Floor of a 134 kg inspection robot; everything is fixed to it. 40 a year. Datum: plate centre, x forward, mm.
- Fits inside a welded steel skirt, 740 x 516, corner radius 33.
- Steel posts, a 60 x 120 column at (272,0) and two battery runners, 8 wide at y ±150 from x -365 to -102, are welded on top; the column must drain when coated.
- Steering actuators at (±170,±218): pilot 47.7, six M4 from below on a 60 circle, first at 30°. Each wheel's drive brings up to 33 N m.
- Air openings 76 at (180,0), (-175,0); filters 90 square pitch, fan 71.5 on the first.
- Safety scanners at (±290,0), (0,±180): M4, 50 radially by 92.
- M20x1.5 glands: (±170,±98), (290,76), (-76,180), (-290,-76), (76,-180).
- M12x1 sensors: (±203,±178). M10 tow eyes: (338,-115), (-338,115).
- Cases, M4 at ±x: (-95,215)±29, (-15,215)±29, (75,215)±31, (-32,143)±61, (230,-135)±28, (-22,-143)±51, (-298,200)±51, (298,-190)±41, (298,200)±28, (-265,-190)±28, (0,-222)±106, (110,±145)±66.
- Controller (15,0)±96,±60; shelf (15,0)±73,±101.

The plate is welded to steel all round and full of threads, so I make it from S235 sheet. The laser cuts the outline and the larger holes, but only marks the 62 M4 threads and the 4.5 mm holes: an M4's 3.3 mm core hole is too narrow to burn cleanly through 8 mm, and its hard edge would break taps. Those are drilled, and then the threads are tapped.

Thickness follows from the threads. At 8 mm an M4 has two diameters of grip and the M20 x 1.5 glands five turns, so nothing needs nuts underneath, where they'd be hard to reach. Strength is no problem: if a 100 mm strip, less its 48 mm actuator opening and two screw holes, took all of a wheel's 33 N m, it would see 33,000 / 459 = 72 MPa.

The outline stays 0.1 mm inside the skirt, which locates both for welding. Round 48 mm openings centre the actuators on their pilots, and their screws pass through 4.5 mm holes. A 10 mm hole under the column lets the coating bath drain. The plate weighs about 23 kg, which is welcome so low in the robot.

The model, in CadQuery:

```python
"""Chassis plate."""

import math
import cadquery as cq

ARM_X = 272
HALF_L = 372
HALF_W = 260
CORNER = 35
SKIRT_T = 2
PLATE_Z = 182
PLATE_T = 8
PLATE_GAP = 0.1
PLATE_TOP = PLATE_Z + PLATE_T
SHELF = (170, 174, 90)
SHELF_X = 15
SHELF_FOOT = 22
FAN_AT = (180, 0)
FAN_PITCH = 71.5
VENTS = (FAN_AT, (-175, 0))
VENT_D = 76
FILTER_PITCH = 90
GLAND = 20
WHEEL_GLAND_Y = 98
RUNNER_H = 28
SAFETY_X = 290
SAFETY_Y = 180
SAFETY_EARS = (50, 92)
SAFETY_GLAND_Y = 76
TOW_EYE = (338, -115)
WHEEL_X = 170
WHEEL_Y = 218
STEER_PCD = 60
STEER_PILOT = 48
AHEAD_AT = (33, 40)
AHEAD_D = 12
SHELF_TOP, RUNNER_TOP, BATTERY_X = PLATE_TOP + SHELF[2], PLATE_TOP + RUNNER_H, -235
# size, places, level
CASES = {"Battery": ((230, 320, 170), [(BATTERY_X, 0)], RUNNER_TOP),
         "Arm controller": ((180, 140, 70), [(SHELF_X, 0)], PLATE_TOP),
         "Computer": ((130, 104, 56), [(SHELF_X, -24)], SHELF_TOP),
         "Network switch": ((110, 44, 30), [(SHELF_X, 56)], SHELF_TOP),
         "Contactor": ((46, 44, 58), [(-95, 215), (-15, 215)], PLATE_TOP),
         "Precharge relay": ((50, 30, 30), [(75, 215)], PLATE_TOP),
         "Safety controller": ((110, 56, 80), [(-32, 143)], PLATE_TOP),
         "Radio stop receiver": ((44, 44, 70), [(230, -135)], PLATE_TOP),
         "Converter": ((90, 60, 35), [(-22, -143)], PLATE_TOP),
         "Fuse block": ((90, 50, 40), [(-298, 200)], PLATE_TOP),
         "Brake relay": ((70, 44, 36), [(298, -190)], PLATE_TOP),
         "Shell plug": ((44, 30, 24), [(298, 200), (-265, -190)], PLATE_TOP),
         "Charging receiver": ((200, 30, 160), [(0, -222)], PLATE_TOP),
         "Wheel driver": ((120, 56, 36), [(110, 145), (110, -145)], PLATE_TOP)}
EAR = 12
CLEAR = {2: 2.4, 3: 3.4, 4: 4.5, 5: 5.5, 6: 6.6, 8: 9}


def polar(r, angle):
    return (r * math.cos(math.radians(angle)), r * math.sin(math.radians(angle)))


def spaced(count):
    return [(k + 0.5) * 360 / count for k in range(count)]


def corners(x, y):
    return [(x, y), (-x, y), (-x, -y), (x, -y)]


def spot(place, x, y):
    """A point of a place, seen from above the plate."""
    return (place * cq.Location((x, y, 0))).toTuple()[0][:2]


STEER_SCREWS = [polar(STEER_PCD / 2, a) for a in spaced(6)]
KINGPINS = {"front right": (WHEEL_X, -WHEEL_Y), "rear right": (-WHEEL_X, -WHEEL_Y), "front left": (WHEEL_X, WHEEL_Y), "rear left": (-WHEEL_X, WHEEL_Y)}


def case_screws(size):
    x, y = size[0] / 2 + EAR / 2, size[1] / 2 - 10
    return corners(x, y) if size[1] > 100 else [(x, 0), (-x, 0)]


def screws_on(height):
    """The screws of all cases that stand at that height."""
    return [(x + dx, y + dy) for size, places, level in CASES.values() if level == height for x, y in places for dx, dy in case_screws(size)]


SHELF_SCREWS = [(SHELF_X + x, y) for x, y in corners(SHELF[0] / 2 - 12, SHELF[1] / 2 + SHELF_FOOT - 8)]
FAN_SCREWS = [(FAN_AT[0] + x, FAN_AT[1] + y) for x, y in corners(FAN_PITCH / 2, FAN_PITCH / 2)]
FILTER_SCREWS = [(x + dx, y + dy) for x, y in VENTS for dx, dy in corners(FILTER_PITCH / 2, FILTER_PITCH / 2)]
SAFETY_PLACES = [cq.Location((0, 0, 0), (0, 0, 1), 90 * k) * cq.Location((SAFETY_Y if k % 2 else SAFETY_X, 0, 0)) for k in range(4)]  # front, left, rear, right
SAFETY_SCREWS = [spot(place, x, y) for place in SAFETY_PLACES for x, y in corners(SAFETY_EARS[0] / 2, SAFETY_EARS[1] / 2)]
GLANDS = corners(WHEEL_X, WHEEL_GLAND_Y) + [spot(place, 0, SAFETY_GLAND_Y) for place in SAFETY_PLACES]
AHEAD_SWITCHES = {name: (x + math.copysign(AHEAD_AT[0], x), y - math.copysign(AHEAD_AT[1], y)) for name, (x, y) in KINGPINS.items()}
TOW_EYES = [TOW_EYE, (-TOW_EYE[0], -TOW_EYE[1])]

inset = SKIRT_T + PLATE_GAP
plate = (
    cq.Workplane("XY")
    .box(2 * (HALF_L - inset), 2 * (HALF_W - inset), PLATE_T, centered=(True, True, False))
    .edges("|Z")
    .fillet(CORNER - inset)
    .faces(">Z")
    .workplane(origin=(0, 0, PLATE_T))
    .pushPoints(list(KINGPINS.values()))
    .hole(STEER_PILOT)
    .pushPoints(list(VENTS))
    .hole(VENT_D)
    .pushPoints([(ARM_X, 0)])
    .hole(10)  # drains the column before it is coated
    .pushPoints(screws_on(PLATE_TOP) + SHELF_SCREWS + FAN_SCREWS + FILTER_SCREWS + SAFETY_SCREWS)
    .hole(4)
    .pushPoints(GLANDS)
    .hole(GLAND)
    .pushPoints(TOW_EYES)
    .hole(10)
    .pushPoints(list(AHEAD_SWITCHES.values()))
    .hole(AHEAD_D)
    .pushPoints([(x + dx, y + dy) for x, y in KINGPINS.values() for dx, dy in STEER_SCREWS])
    .hole(CLEAR[4])
)

result = plate
```
